Two of these stand on a turning table and hold a cloth-lifting roller between them; 60 a year, the same part for both sides. Heights are from the top of the steel foot plate it stands on, which is 25.4 wide and 104 long.

On the inner face, a 19 mm bearing cheek is held by M6 bolts from outside at 587 and 627, with the roller's axis at 664. A shelf stay fixes there at 402, M5. On the outer face, M5 fixings are needed at 269 for a magnet and at 347 and 607 for a belt cover. An M8 bolt at 549 goes right through for a belt idler, nut on the inner side.

The cloth pulls each one with 50 N fore and aft at the roller. The top must stay below 650, and the cover allows 55 mm of width.

Fore-and-aft pull decides the section. I use 25.4 x 50.8 mm tube in S235 with a 2.4 mm wall, the long side along the pull. The moment is 50 x 664 = 33,000 N mm and the section modulus about 4,300 mm³, so the stress is 8 MPa and the roller moves about 0.2 mm. Steel also lets the tube be welded to its foot.

It is sawn to 642 mm, then drilled. The wall holds only three threads, too few for fixings that are pulled on, so the four M5 points get countersunk holes for blind rivet nuts, which sit flush.

Through bolts would pull the sides in. For the cheek, the outer wall is opened to 10.5 mm so that a sleeve can stand on the inner wall. For the idler it is the other way round, 12.5 mm from inside. All holes lie on the centre line, so the tube serves either side of the table.

The part in build123d (millimetres):

```python
"""Upright. Heights here are from the floor: the top of the foot plate is at z = 263.16. The outer face looks to +x."""

from build123d import *

T5 = 4.76
T25 = 25.4
TUBE, WALL, LIGHT_WALL = 50.8, 3.175, 2.4
CLEAR = {3: 3.4, 4: 4.5, 5: 5.5, 6: 6.6, 8: 9, 10: 11, 12: 13.5}
SLEEVE = {5: 8, 6: 10, 8: 12, 10: 16}  # sleeves keep through bolts from crushing a tube
RIVETS = {5: (7, 9.8, 11.5, 6), 8: (11, 14, 16, 9)}  # countersunk rivet nuts, as set: hole, head, length, thread
DECK_T = 12
DECK_Z = 245
RAIL_TOP = DECK_Z - DECK_T + T25
UPRIGHT_Y = -30
UPRIGHT_TOP = 905
CHEEK_BOLTS = (850, 890)
STAY_FOOT, CATCH_Z, TENSION_Z = (UPRIGHT_Y, 665), 532, 812
CLEAR_COVER_SCREWS = (610, 870)
LEFT = (-1, 0, 0)
RIGHT = (1, 0, 0)
HIGH = (Align.CENTER, Align.CENTER, Align.MAX)
CUT = Mode.SUBTRACT
ACROSS = {"X": Plane.YZ, "Y": Plane.ZX, "Z": Plane.XY}


def facing(point, way):
    return Plane(point, z_dir=way).location


def drill(way, spots, d, depth):
    """Holes into the face that looks along way."""
    with Locations(*[facing(p, way) for p in spots]):
        Cylinder(d / 2, depth, align=HIGH, mode=CUT)


def sleeved(way, spots, m, width, wall=WALL):
    """Bolt holes across a tube: a sleeve passes the near wall and stands on the far one."""
    drill(way, spots, CLEAR[m], width)
    drill(way, spots, SLEEVE[m] + 0.5, width - wall - 1)


def rivet_holes(way, spots, wall=WALL, m=5):
    hole, head = RIVETS[m][:2]
    drill(way, spots, hole, wall)
    with Locations(*[facing(p, way) for p in spots]):
        Cone(hole / 2, head / 2, (head - hole) / 2, align=HIGH, mode=CUT)


def box_tube(axis, w, h, start, end, wall=WALL):
    with BuildSketch(ACROSS[axis].offset(start)) as section:
        RectangleRounded(w, h, 1.25 * wall)
        RectangleRounded(w - 2 * wall, h - 2 * wall, 0.25 * wall, mode=CUT)
    extrude(section.sketch, end - start)


with BuildPart() as upright:
    box_tube("Z", T25, TUBE, RAIL_TOP + T5, UPRIGHT_TOP, LIGHT_WALL)
    sleeved(RIGHT, [(T25 / 2, 0, z) for z in CHEEK_BOLTS], 6, T25, LIGHT_WALL)
    sleeved(LEFT, [(-T25 / 2, 0, TENSION_Z)], 8, T25, LIGHT_WALL)
    rivet_holes(RIGHT, [(T25 / 2, 0, z) for z in (CATCH_Z, *CLEAR_COVER_SCREWS)], LIGHT_WALL)
    rivet_holes(LEFT, [(-T25 / 2, 0, STAY_FOOT[1])], LIGHT_WALL)

result = upright.part
```
